Required: the removable top and sides of a bench amplifier's case. Heights are from the case's underside, depths from its middle.

- The chassis is a tray 317 wide and 256 deep. Its front and rear walls are 102.2 high, with 3 mm rounded top corners; its sides are only 18 high.
- Each side has two pilot holes for 2.9 mm tapping screws, at height 10 and ±95 in depth.
- A 1 mm front panel lies on the front wall and should be shielded at its edges.
- Another unit of up to 3 kg stands on top, on four Ø16 rubber feet, 30 to 40 in from the sides.
- The hood comes off upward for service, without disturbing any wiring.
- The case holds a 230 V power supply, earthed at a stud in the chassis floor. The hood has no earth wire, so its screws must earth it.
- Indoor use, visible on a desk; 60 a year.

One U-shaped sheet covers the top and both sides with two bends, and lifts straight off. At 60 a year that is laser and press-brake work, with no tooling to pay for. I use 1.5 mm 5052, which bends without cracking, and paint it.

Outside it is 320 wide and 104 high, so the inside matches the 317 tray. The bends have a 3 mm inner radius, like the corners of the chassis walls. The top lies 0.3 above those walls. When the upper unit presses it down, they hold it at front and rear, and the feet stand close to the folded sides.

The hood is 260 deep, 2 more than the chassis at each end, which shields the front panel's edge. The sides end 1 above the underside. Four 3.2 holes take the tapping screws. These also earth the hood, which paint under their heads would prevent: mask a 7 mm circle round each hole on the outside before painting, so that the 5.5 mm heads bear wholly on bare metal. A bare ring about 0.75 wide shows round each head; indoors it won't corrode.

CAD program (OpenSCAD, mm):

```openscad
// Amplifier hood.

$fn = 96;
eps = 0.01;

sheet_t = 1.5;
amplifier = [320, 260, 104];
corner = 3;  // inside radius of the bends
foot = 1;    // height of the hood's lower edges
screw_d = 3.2;

function case_screws(unit) = [for (y = [-1, 1]) [y * (unit[1] / 2 - 35), 10]];

// Upright profile with its two top corners rounded.
module arch(w, z0, z1, r) {
    hull() {
        translate([-w / 2, z0])
            square([w, z1 - r - z0]);
        for (x = [-1, 1])
            translate([x * (w / 2 - r), z1 - r])
                circle(r);
    }
}

module hood(unit, corner) {
    w = unit[0];
    d = unit[1];
    h = unit[2];
    difference() {
        rotate([90, 0, 0])
            linear_extrude(d, center = true)
                difference() {
                    arch(w, foot, h, corner + sheet_t);
                    arch(w - 2 * sheet_t, foot - eps, h - sheet_t, corner);
                }
        rotate([90, 0, 90])
            for (p = case_screws(unit))
                translate(p)
                    cylinder(d = screw_d, h = 2 * w, center = true);
    }
}

hood(amplifier, corner);
```
